- Braces seven power leads on their way from a transformer down to a row of thyristor modules, so that their weight and short-circuit forces don't work on the soldered joints.
- Leads: 10 mm² in silicone, 6.6 mm thick, running vertically at x = 84, 60, 36, −12, −36, −60 and −84 mm from the middle. They carry 50 A and sit at different mains voltages.
- Support: two posts with M3 threads at x ±48, their ends level with each other.
- In front of the post ends, 15 mm are free up to the plane of an earthed steel plate; leads and part share them.
- The air round it is hot, and the coils above reach 110 °C.
- 1,200 a year.

If the insulation of a lead chafes through, the thing it is tied to must not join it to its neighbour or to earth. That rules out a metal strip. I take glass-epoxy laminate, which stays stiff in the hot air.

The strip is 190 × 14 × 3 mm. With a 6.6 mm lead on its front, 9.6 of the 15 mm are used, and the rest is left for the tie and for distance to the plate.

Each lead gets a pair of holes 10 mm apart, one on either side, and a cable tie through them pulls it flat on the strip. The two post holes at ±48 fall midway between leads, 7 mm from the nearest tie hole. All sixteen holes are 3.4 mm, so one drill does them in one jig.

The outline is a plain rectangle, sawn from strip; nothing in the job asks for more.

The model, in CadQuery:

```python
"""Lead cleat. Braces the seven tap leads, each by a tie through a pair of holes."""

import cadquery as cq

CLEAT = (190, 14)
CLEAT_T = 3
CLEAT_Z = 195
CLEAT_POST_X = 48
CLEAT_TIE_PITCH = 10
MODULE_PITCH = 24
MODULE_X = [(3.5 - k) * MODULE_PITCH for k in range(8)]  # four input keys, then four output keys
LEAD_X = MODULE_X[:3] + MODULE_X[4:]
CLEAR = {3: 3.4, 4: 4.5, 5: 5.5, 6: 6.6}
CLEAT_POSTS = [(s * CLEAT_POST_X, CLEAT_Z) for s in (-1, 1)]
CLEAT_HOLES = sorted([(x, 0) for x, _ in CLEAT_POSTS] + [(x + s * CLEAT_TIE_PITCH / 2, 0) for x in LEAD_X for s in (-1, 1)])

cleat = (
    cq.Workplane("XY")
    .box(*CLEAT, CLEAT_T, centered=(True, True, False))
    .faces(">Z")
    .workplane()
    .pushPoints(CLEAT_HOLES)
    .hole(CLEAR[3])
)

result = cleat
```
